This part houses the base of a bench electroblotting unit and carries its acrylic cooling plate. Datum: cooling plate's centre, y rearward, heights from the deck's upper face.

- The cooling plate's 170 x 210 mm rim lies on the deck; its 164 x 204 mm body hangs through it.
- M4 fixings for posts and pins pass at y = 112.5, x = 0, ±30 and ±75. An 8 mm acrylic rail under the deck helps to carry a 50 N sideways knock 44 mm up.
- Two 11 mm hose nipples leave rearwards at x = ±20, 38 mm down.
- A bottom plate, 180 x 231 x 3 mm, is centred at y = 6; its underside is 50 mm down.
- The lid's skirt reaches 31 mm down. Inside, its lower edge is 185 mm wide, from y = -115 to 124; it narrows upward 2° a side.
- Buffer of pH 3 to 10, up to 50 °C.
- 300 a year; tooling for the whole product €10,000.

The housing is a large, thin box needed 300 times a year, so I vacuum-form it from acrylic sheet, then rout and drill it. An injection mould this size would take too much of the tooling limit. Milling would start from a block of 18.4 x 23.5 x 5 cm x 1.19 g/cm³ = 2.6 kg and turn most of it into chips.

The formed surface is about twice the plan area, so 5 mm sheet thins to about 2.5 mm. Acrylic also cements to the cooling plate and rail.

The walls have 2° of draft to leave the tool. They run parallel to the lid's skirt, with 1.2 mm of play at the sides and rear and 4.2 mm in front.

The window is 164.6 x 204.6 mm: 0.3 mm clear of the body all round, with 2.7 mm of deck under the rim. The shell is centred 6 mm behind the window, which leaves almost 17 mm of deck behind the plate's rim for the rear row. A 3 mm high rebate takes the bottom plate, and 12 mm holes clear the nipples.

CAD program (OpenSCAD, mm):

```openscad
// Base shell. Its lower edge is at z = 0 and the deck's upper face at z = 50;
// x and y start from the cooling plate's centre.
// BASE_Z (the lower edge) and PORT_Z (the nipples) are heights above the bench.

$fn = 96;

WALL = 2.5;
DRAFT = 2;
SHELL_Y = 6;
BASE_W = 184;
BASE_L = 235;
BASE_H = 50;
BASE_R = 7.5;
BASE_EDGE = 3;
BASE_Z = 2;
BOTTOM_T = 3;
REBATE_W = BASE_W - 3;
REBATE_L = BASE_L - 3;
REBATE_R = 6.5;
BODY_W = 164;
BODY_L = 204;
BODY_R = 3.2;  // corner radius of the cooling plate's body
WINDOW_PLAY = 0.3;
WINDOW_W = BODY_W + 2 * WINDOW_PLAY;
WINDOW_L = BODY_L + 2 * WINDOW_PLAY;
WINDOW_R = BODY_R + WINDOW_PLAY;
PORT_X = 20;
PORT_Z = 14;
PORT_HOLE_D = 12;
ROW_Y = 112.5;
POST_XS = [-75, 75];
PIN_XS = [-30, 0, 30];
M4_HOLE = 4.3;

eps = 0.01;

module rounded_rectangle(width, length, radius) {
    offset(r = radius)
        square([width - 2 * radius, length - 2 * radius], center = true);
}

// One corner: a drafted cone with its top edge rounded.
module drafted_corner(height, radius, edge) {
    steps = 24;
    arc_x = radius - (height - edge) * tan(DRAFT) - edge / cos(DRAFT);
    arc_z = height - edge;
    rotate_extrude()
        polygon(concat(
            [[0, 0], [radius, 0]],
            [for (i = [0 : steps])
                let (a = DRAFT + (90 - DRAFT) * i / steps)
                [arc_x + edge * cos(a), arc_z + edge * sin(a)]],
            [[0, height]]
        ));
}

// A shell's outer body, or with inset = WALL the room inside it.
module drafted(width, length, height, corner, edge, inset = 0) {
    hull()
        for (x = [-1, 1], y = [-1, 1])
            translate([x * (width / 2 - corner), y * (length / 2 - corner), 0])
                drafted_corner(height - inset, corner - inset, edge - inset);
}

difference() {
    translate([0, SHELL_Y, 0])
        drafted(BASE_W, BASE_L, BASE_H, BASE_R, BASE_EDGE);
    translate([0, SHELL_Y, 0])
        drafted(BASE_W, BASE_L, BASE_H, BASE_R, BASE_EDGE, WALL);

    // Window and screw holes through the top
    translate([0, 0, BASE_H - WALL - eps])
        linear_extrude(WALL + 2 * eps) {
            rounded_rectangle(WINDOW_W, WINDOW_L, WINDOW_R);
            for (x = concat(POST_XS, PIN_XS))
                translate([x, ROW_Y])
                    circle(d = M4_HOLE);
        }

    // Rebate for the bottom
    translate([0, SHELL_Y, -eps])
        linear_extrude(BOTTOM_T + eps)
            rounded_rectangle(REBATE_W, REBATE_L, REBATE_R);

    // Port holes through the back wall
    for (x = [-PORT_X, PORT_X])
        translate([x, 0, PORT_Z - BASE_Z])
            rotate([-90, 0, 0])
                cylinder(d = PORT_HOLE_D, h = BASE_L);
}
```
